- Body of a wheel pipe cutter. It is lowered over turning pipe of 10.3 to 60.3 mm and holds the feed screw opposite the cutter wheel.
- Datum: where the wheel pin's axis crosses the screw's axis, at right angles.
- Wheel: 42 mm across, 19 mm over its hub. Pin 9.525 mm, 41 mm from head to clip; head flats 11 mm apart.
- Screw: M20 x 2.5; its thread starts at least 150 mm from the datum.
- Roller housing: wraps rails 8 mm thick, 36 mm over both, bearing faces 35 mm off the screw's axis, from 35 to 140 mm toward the screw. Its 13 mm lips enter from the pipe's side.
- Arm: 25 mm shank on the screw's axis, behind the wheel. Its 10 mm retaining pin slides from 36 to 74 mm; the shank ends 7 mm nearer the wheel.
- Force between screw and wheel: 5 kN; no set at 10 kN.
- Oil, swarf, knocks.
- Within 350 x 120 x 50 mm and 2.5 kg.
- 5,000 a year.

Pipe has to enter from the side, so the body is a C and its back bends under the feed force. I cast it in ductile iron: it takes knocks, and sand with one core forms the wheel's pocket, which a forging can't.

The back is up to 49.5 mm deep, with a thick flange and rim and a web of about 12 mm between them, to save mass. The rails are milled ribs with a 15 mm gap for the housing's lips.

Two cheeks hold the pin. Their cast hubs stand 20 mm apart, so the wheel floats 1 mm. A groove 11 mm wide keeps the pin's head from turning, and a faced pad takes the clip.

Behind the wheel, a 25 mm bore takes the arm. It ends at a shoulder 27.5 mm from the pin's axis, clear of the wheel's 21 mm radius. A 10.1 mm slot guides the retaining pin over 39 mm.

Fitting faces are machined after painting and oiled.

The model, in build123d:

```python
"""Frame. X runs along the screw's axis from the boss's mouth toward the wheel, Y toward the back, Z along the wheel pin toward its head.
The brief's datum, where the pin's axis crosses the screw's, is at X = 214.5, Y = Z = 0."""

import functools
from math import cos, radians, sin, tan
from build123d import *

DRAFT, STOCK, PRINT = 2, 2, 32  # degrees; machining stock; length of the core's prints
LEAN = tan(radians(DRAFT))
BACK = [
    (54, 2, 12.5, 2, 11, 8.5, 10, 6),
    (54, 12, 12.5, 13, 11.5, 8, 10, 6),
    (55, 21, 12.5, 25, 12, 6.5, 10, 4.5),
    (57.5, 27, 13, 38, 12, 5.5, 10, 3.5),
    (60, 31.5, 17, 52, 12, 5.5, 10, 3.5),
    (64, 34.5, 27.5, 66.5, 12, 5.5, 10, 3.5),
    (71, 36.5, 46.5, 76.5, 12, 5.5, 10, 3.5),
    (84, 37.5, 72, 83, 12, 5.5, 10, 3.5),
    (103, 37.5, 100, 86, 12, 5.5, 10, 3.5),
    (128, 37.5, 128, 87, 12, 5.5, 10, 3.5),
    (153, 37.5, 156, 86, 12, 5.5, 10, 3.5),
    (174, 37.5, 182, 83.5, 12, 5.5, 10, 3.5),
    (188, 37.5, 204, 79, 12, 5.5, 10, 3.5),
    (198, 34.5, 221.5, 71.5, 12, 5.5, 10, 3.5),
    (205, 27.5, 234, 61, 12.5, 6, 10, 3.5),
    (208.5, 18, 242.5, 49.5, 14, 7.5, 10, 5),
    (213.5, 8, 251, 39.5, 14.5, 9, 10, 6),
    (226, 1, 261, 31.5, 13.5, 9.5, 10, 6),
    (246, -3, 273, 26.5, 12, 10, 10, 5),
    (268, -6, 287, 22.5, 10, 10, 10, 4),
    (293, -9, 303, 17, 8, 9, 9, 3),
]
BOSS = [(-0.5, 14.5), (16, 16), (33, 16.5), (50, 16), (66, 15)]
BOSS_LENGTH, BOSS_BLEND, BOSS_MOUTH_EDGE, BOSS_INNER_EDGE = 56.5, 7, 3, 2
THREAD = 20
THREAD_MOUTH = 21.5
HEAD = [
    (194, -4, 11, 14, 2.6),
    (204, -12.5, 18, 17, 2.8),
    (215, -17.5, 21, 19.5, 2.7),
    (228, -19, 21.5, 20, 2.3),
    (243, -20, 21, 20.5, 2),
    (260, -20.5, 20.5, 20.5, 2),
    (277, -20, 20, 20, 2),
    (294, -18.5, 18.5, 18.5, 2),
    (310, -17, 17, 17, 2),
]
LENGTH = HEAD[-1][0]
HEAD_BLEND, TAIL_EDGE = 8, 3
RAIL_RUNS = [(67, 144), (159, 186)]
BAR_FRONT, BAR_BACK, BAR_CORNER, BAR_BLEND = 33, 45.5, 3.5, 3
RAIL_FRONT, RAIL_BACK, RAIL_TOP, RAIL_LAND = 35, 43, 18, 13
PIN_X, PIN_D = 214.5, 25.4 * 3 / 8  # reamed H7 for a 3/8 inch clevis pin
PIN_AXIS, PIN_PLANE = Axis((PIN_X, 0, 0), (0, 0, 1)), Plane.XZ.shift_origin((PIN_X, 0, 0))
NOSE_X, RELIEF_FROM, RELIEF_R, RELIEF_ANGLE = 206.5, 7, 50, 26
POCKET = [(10, 12.5), (16, 10), (21, 5.5), (24, 2.5), (25, 0)]
POCKET_OPENS, LIP_EDGE = 225, 1.5  # degrees from X, toward the pipe and the open side; radius of the cheeks' lips
HOOD, HOOD_ARC, HOOD_BLEND = [(10, 17.5), (18, 13.5), (26, 6.5), (29, 0)], 150, 3  # its lip is 4 thick so that it fills
HUB_R, HUB_Z, HUB_FOOT, HUB_EDGE = 8.5, 10, (11, 13), 2  # the hubs stay as cored and painted; the wheel floats between them on its pin
PAD_R, PAD_TOP, PAD_EDGE, PAD_BLEND = 11, 23, 6, 5  # on the upper cheek
SEAT_W, SEAT_Z, SEAT_END = 11, 20.5, 231
CLIP_R, CLIP_Z, CLIP_BLEND = 7, 20.5, 2  # faced pad under the lower cheek, for the pin's clip
SOCKET_D, SOCKET_MOUTH, SOCKET_LEAD, SHOULDER_X = 25, 27.5, 60, 242  # a round bore, bored and reamed, with a lead-in
CORE_D, CORE_END = 21, 226  # the cored hole runs on past the shoulder into the pocket
SLOT_W, SLOT_ENDS = 10.1, (250, 289)  # through the upper wall only


def faired(rows):
    """The rows with one more between each two, on the smooth curve through them."""
    padded = [[2 * a - b for a, b in zip(*rows[:2])], *rows, [2 * b - a for a, b in zip(*rows[-2:])]]
    between = [[(9 * (b + c) - a - d) / 16 for a, b, c, d in zip(*padded[i:i + 4])] for i in range(len(rows) - 1)]
    return [row for pair in zip(rows, between) for row in pair] + [rows[-1]]


def back_section(x0, y0, x1, y1, flange, web, rim, edge):
    """The upper half of a section of the back, from just under the parting: inner face, flange, hollow web, round rim."""
    across = Vector(x1 - x0, y1 - y0)
    depth = across.length
    crest = depth - rim
    inner = [(LEAN * z, z) for z in (-3, 0, 3, flange - edge, flange + 0.5)]
    flank = [(edge + 1, flange + 0.2), (0.25 * crest, 0.6 * flange + 0.4 * web), (0.6 * crest, 1.3 * web - 0.3 * rim), (crest - 0.2 * rim, 1.1 * rim)]
    outer = [(depth - 0.35 * rim, 0.9 * rim), *((depth - LEAN * z, z) for z in (0.35 * rim, -1, -3))]
    poles = inner + flank + outer
    spans = len(poles) - 3
    with BuildSketch(Plane((x0, y0), x_dir=across, z_dir=across.cross(Vector(0, 0, 1)))) as section:
        with BuildLine():
            BSpline(poles, [0] * 3 + list(range(spans + 1)) + [spans] * 3, 3)
            Line(poles[0], poles[-1])
        make_face()
    return section.sketch


def oval(x, y0, y1, half, fullness, lean):
    """A section across the screw's axis; it leans, so that a barrel's end has draft."""
    points = []
    for angle in range(-90, 270, 15):
        c, s = cos(radians(angle)), sin(radians(angle))
        r = (abs(c) ** fullness + abs(s) ** fullness) ** (-1 / fullness)
        points.append(Vector((y0 + y1) / 2 + (y1 - y0) / 2 * r * c, half * r * s))
    with BuildSketch(Plane((x, 0, 0), x_dir=(0, 1, 0), z_dir=(1, 0, lean))) as section:
        with BuildLine():
            add(Edge.make_spline(points, periodic=True, parameters=list(range(len(points) + 1))))
        make_face()
    return section.sketch


def jaw_outline(stock=0):
    """What is cut from the jaw: flat noses, and an arc that clears the pipe."""
    with BuildSketch() as outline:
        with BuildLine():
            nose = Line((NOSE_X - stock, -30), (NOSE_X - stock, RELIEF_FROM))
            relief = JernArc(nose @ 1, nose % 1, RELIEF_R - stock, RELIEF_ANGLE)
            Polyline(relief @ 1, (NOSE_X - 20, (relief @ 1).Y), (NOSE_X - 20, -30), nose @ 0)
        make_face()
    return outline.sketch


def seams(half, x0, x1):
    """The edges between x0 and x1 along which something stands on the back."""
    skin = half.faces().filter_by(GeomType.BSPLINE).sort_by(SortBy.AREA)[-1]
    return skin.edges().filter_by(lambda e: e.center().Z > 1 and x0 < e.center().X < x1)


def end_edges(half, x):
    """The edges round a barrel's end at x, off the parting."""
    end = half.faces().filter_by(GeomType.PLANE).sort_by_distance((x, 0, 8))[0]
    return end.edges().filter_by(lambda e: e.center().Z > 1)


def pocket(wall):
    """A room round the pin with these radii and heights, run on out of the jaw."""
    mouth = Vector(1, 0, 0).rotate(Axis.Z, POCKET_OPENS)
    with BuildPart() as room:
        with BuildSketch(Plane((PIN_X, 0, 0), x_dir=Vector(0, 0, 1).cross(mouth), z_dir=mouth)):
            with BuildLine():
                curve = Spline(wall + [(r, -z) for r, z in wall[-2::-1]], tangents=[(1, 0), (-1, 0)], tangent_scalars=(1, 1))
                Polyline(curve @ 0, (0, wall[0][1]), (0, -wall[0][1]), curve @ 1)
            make_face()
        revolve(axis=PIN_AXIS, revolution_arc=180)
        extrude(room.faces().filter_by(Axis((0, 0, 0), mouth)), amount=PRINT, dir=mouth)
    return room.part


def wheel_room():
    """The wheel's pocket, less a hub on each cheek."""
    with BuildPart() as room:
        add(pocket(POCKET))
        with BuildSketch(PIN_PLANE) as hub:
            Polygon((0, HUB_Z), (HUB_R, HUB_Z), HUB_FOOT, (0, HUB_FOOT[1]), align=None)
            fillet(hub.vertices().sort_by_distance((HUB_R, HUB_Z))[0], HUB_EDGE)
            mirror(about=Plane.XZ)
        revolve(axis=PIN_AXIS, mode=Mode.SUBTRACT)
    return room.part


@functools.cache
def casting():
    """The frame as it is cast, less the socket's cored hole, with stock on the rails, the jaw and the clip's pad."""
    with BuildPart() as body:
        # Upper half: back, head, boss and rail bars, blended into each other
        loft([back_section(*row) for row in faired(BACK)])
        loft([oval(*row, LEAN) for row in faired(HEAD)])
        loft([oval(x, -r, r, r, 2, -LEAN) for x, r in faired(BOSS)])
        with BuildSketch():
            for x0, x1 in RAIL_RUNS:
                with Locations((x0, BAR_FRONT)):
                    RectangleRounded(x1 - x0, BAR_BACK - BAR_FRONT, BAR_CORNER, align=Align.MIN)
        extrude(amount=RAIL_TOP + STOCK, taper=DRAFT)
        split(bisect_by=Plane.XY)
        fillet(seams(body, 0, BOSS_LENGTH), BOSS_BLEND)
        fillet(seams(body, BOSS_LENGTH, RAIL_RUNS[-1][1] + 5), BAR_BLEND)
        fillet(seams(body, PIN_X, LENGTH), HEAD_BLEND)
        # Barrel ends
        with Locations(Location((BOSS_LENGTH, 0, 0), (0, -DRAFT, 0))):
            Box(20, 48, 48, align=(Align.MIN, Align.CENTER, Align.CENTER), mode=Mode.SUBTRACT)
        for x, edge in (0, BOSS_MOUTH_EDGE), (BOSS_LENGTH, BOSS_INNER_EDGE), (LENGTH, TAIL_EDGE):
            fillet(end_edges(body, x), edge)
        # Hood over the wheel, on the side of the back
        with BuildSketch(PIN_PLANE):
            with BuildLine():
                Spline(HOOD)
                Polyline(HOOD[0], (HOOD[0][0], 0), HOOD[-1])
            make_face()
        revolve(axis=PIN_AXIS, revolution_arc=HOOD_ARC)
        fillet(body.edges(Select.NEW).sort_by(Axis.X)[1:], HOOD_BLEND)
        mirror(about=Plane.XY)
        # Pad for the pin's head
        with BuildSketch(PIN_PLANE) as pad:
            Polygon((0, 0), (PAD_R + LEAN * PAD_TOP, 0), (PAD_R, PAD_TOP), (0, PAD_TOP), align=None)
            fillet(pad.vertices().sort_by_distance((PAD_R, PAD_TOP))[0], PAD_EDGE)
        revolve(axis=PIN_AXIS)
        fillet(body.edges(Select.NEW), PAD_BLEND)
        # Pad for the pin's clip
        with BuildSketch(PIN_PLANE):
            Polygon((0, 0), (0, -CLIP_Z - STOCK), (CLIP_R, -CLIP_Z - STOCK), (CLIP_R + LEAN * CLIP_Z, 0), align=None)
        revolve(axis=PIN_AXIS)
        fillet(body.edges(Select.NEW), CLIP_BLEND)
        # The jaw's cast face, and the wheel's pocket with its rounded lips
        extrude(jaw_outline(STOCK), amount=30, both=True, taper=-DRAFT, mode=Mode.SUBTRACT)
        add(wheel_room(), mode=Mode.SUBTRACT)
        fillet(body.edges(Select.NEW).filter_by(lambda e: e.center().X > NOSE_X and e.center().Y < 0), LIP_EDGE)
    return body.part


with BuildPart() as frame:
    add(casting())
    # Rails
    with BuildSketch(Plane.YZ.offset(RAIL_RUNS[0][0] - 3)):
        with Locations((BAR_FRONT - 1, RAIL_LAND)):
            Rectangle(BAR_BACK - BAR_FRONT + 4, 10, align=Align.MIN)
        with Locations((RAIL_FRONT, 0)):
            Rectangle(RAIL_BACK - RAIL_FRONT, RAIL_TOP, align=Align.MIN, mode=Mode.SUBTRACT)
        mirror(about=Plane.XZ)
    extrude(amount=RAIL_RUNS[-1][1] - RAIL_RUNS[0][0] + 6, mode=Mode.SUBTRACT)
    # Jaw face, pin seat, face of the clip's pad, pin hole
    extrude(jaw_outline(), amount=30, both=True, mode=Mode.SUBTRACT)
    with BuildSketch(Plane.XY.offset(SEAT_Z)):
        with Locations((SEAT_END, 0)):
            SlotOverall(40, SEAT_W, align=(Align.MAX, Align.CENTER))
    extrude(amount=10, mode=Mode.SUBTRACT)
    with Locations((PIN_X, 0, -CLIP_Z)):
        Cylinder(CLIP_R + 2 * CLIP_BLEND, 2 * STOCK, align=(Align.CENTER, Align.CENTER, Align.MAX), mode=Mode.SUBTRACT)
    with Locations((PIN_X, 0)):
        Hole(PIN_D / 2)
    # Cored hole, socket and travel slot
    with Locations(Plane.YZ.offset(LENGTH)):
        Hole(CORE_D / 2, LENGTH - CORE_END)
        CounterSinkHole(SOCKET_D / 2, SOCKET_MOUTH / 2, LENGTH - SHOULDER_X, SOCKET_LEAD)
    with BuildSketch():
        with Locations((sum(SLOT_ENDS) / 2, 0)):
            SlotCenterToCenter(SLOT_ENDS[1] - SLOT_ENDS[0], SLOT_W)
    extrude(amount=30, mode=Mode.SUBTRACT)
    # Feed thread
    with Locations(Plane.ZY):
        CounterSinkHole(THREAD / 2, THREAD_MOUTH / 2, BOSS_LENGTH + 1, 90)

result = frame.part
```
